A tugger's tow pin is pushed up by a spring and drawn down 50 mm by a crank. Design the piece at the pin's foot that links them.

Datum: the pin's axis and lower end.
- The pin is 30 mm across, with an M8 thread in its foot.
- The spring, 24 mm outside, pushes up from below on the axis with up to 97 N.
- The crank's roller presses down from above, 29 to 40 mm ahead of the axis. It swings 25 mm to one side or the other on its way. If the pin jams it gives 400 N at mid-stroke, and more toward either end of its half turn: 400 N divided by the sine of the crank's angle from that end.
- A fixed vertical rod, 12 mm across, stands 34 mm behind the axis; use it to stop the pin turning.
- A 12 mm proximity switch, 4 mm range, faces rearward 41.5 mm ahead and 67 mm to the left. It must see the piece only when the pin is up, 4 mm below the pin's end.
- Room: 80 mm to each side, 50 mm behind. Ahead, the crank's face turns 41 mm from the axis, and reaches 25.5 mm lower than the roller.
- 300 a year.

Roller, rod, spring and switch all meet the pin's foot at one level, so a flat plate serves: 8 mm S700MC, laser-cut and zinc plated, with a 9 mm hole for the M8 screw.

At the front a strip 14 mm wide lies under the roller's track. It runs 35 mm to the right, which is the roller's swing and 10 mm more. To the left it runs on to 75 mm, so that its front edge also faces the switch, 2 mm away. No separate flag is needed.

At the back a fork slides on the rod with 0.3 mm on each side. An open fork drops over the rod from the side, and can't bind as a second bored guide could. It begins 25 mm from the axis, outside the spring's seat.

A jam at mid-stroke puts 400 N at 34.5 mm ahead and 25 mm to the side, which is 42.6 mm from the axis, or 17.0 N m. Beside the screw hole 27 mm of width is left, which gives 59 MPa.

A pin jammed at the top is worse, and it sets the steel. With the roller straight ahead a plate of S235 would yield at 1960 N, and the crank gives that 12 degrees from the end of its half turn, after only 0.5 mm of travel. S700MC of the same 8 mm stands 5800 N, which the crank gives only within 0.06 mm of the end, and plate, crank and frame flex by more than that: the plate alone bends about 0.2 mm under such a load.

CAD program (build123d, mm):

```python
"""Pin shoe."""

from build123d import *

PLATE = 8  # S700MC: S235 would yield when the pin jams at the top
BRACKET = 5
CLEARANCE = {3: 3.4, 4: 4.5, 5: 5.5, 6: 6.6, 8: 9}
CRANK = 20
CRANK_GAP = 1
CAM_D = 19
PIN_X = 1345
STROKE = 50
BUSH_LIP = 2
HOUSING_Z = 194
PIN_FRAME_X = (1278, 1390)
SHOE_TOP = HOUSING_Z - BUSH_LIP - STROKE
SHOE_X = PIN_FRAME_X[0] + BRACKET + CRANK_GAP + CRANK + 1.5
PIN_CRANK_Z = SHOE_TOP + (CAM_D + STROKE) / 2
PIN_FLAG_R = 54
PIN_SWITCH_AT = [*[(0, PIN_CRANK_Z + s * PIN_FLAG_R) for s in (-1, 1)], (-67, SHOE_TOP - PLATE / 2 + STROKE)]
ROD_OFFSET = 34
ROD_SIZE = (12, 150)


def outline(points, plane=Plane.XY):
    """A closed sketch through points (u, v); a third number rounds that corner."""
    with BuildSketch() as sketch:
        area = sum(a[0] * b[1] - a[1] * b[0] for a, b in zip(points, [*points[1:], points[0]]))
        Polygon(*[p[:2] for p in (points if area > 0 else points[::-1])], align=None)
        for p in points:
            if len(p) > 2:
                fillet(sketch.vertices().sort_by_distance((*p[:2], 0))[0], p[2])
    return plane * sketch.sketch


def half_section(*points):
    """Half section of a turned piece through points (diameter, z); a third number chamfers that corner."""
    corners, ring = [], [Vector(p[0] / 2, p[1]) for p in points]
    for k, p in enumerate(points):
        ends = [ring[k] + (q - ring[k]).normalized() * p[2] for q in (ring[k - 1], ring[(k + 1) % len(ring)])] if len(p) > 2 else [ring[k]]
        corners += [(q.X, q.Y) for q in ends]
    return outline(corners, Plane.XZ)


def lathed(*section):
    with BuildPart() as part:
        revolve(half_section(*section), Axis.Z)
    return part.part


def bores(points, d, plane=Plane.XY, depth=None):
    """Hole cutters that enter at plane, against its normal; through, or blind with a drill's point."""
    tip = [(0, -depth - d * 0.3), (d, -depth)] if depth else [(0, -30), (d, -30)]
    return cutters(points, plane, *tip, (d, 0), (0, 0))


def cutters(points, plane, *section):
    tool = lathed(*section)
    return [plane.location * Pos(*p) * tool for p in points]


def cut(*tools):
    add([t for group in tools for t in group], mode=Mode.SUBTRACT)


x0, x1, fork, y0, y1 = SHOE_X - PIN_X, ROD_OFFSET + 8, ROD_SIZE[0] / 2 + 0.3, PIN_SWITCH_AT[2][0] - 8, STROKE / 2 + 10
points = [(x0, y0, 2), (x0 + 14, y0, 2), (0, -18, 10), (x1, -18, 3), (x1, -fork), (ROD_OFFSET - 9, -fork, 3), (ROD_OFFSET - 9, fork, 3),
          (x1, fork), (x1, 18, 3), (0, 18, 10), (x0 + 14, y1, 2), (x0, y1, 2)]
with BuildPart() as shoe:
    extrude(outline(points), -PLATE)
    cut(bores([(0, 0)], CLEARANCE[8]))

result = shoe.part
```
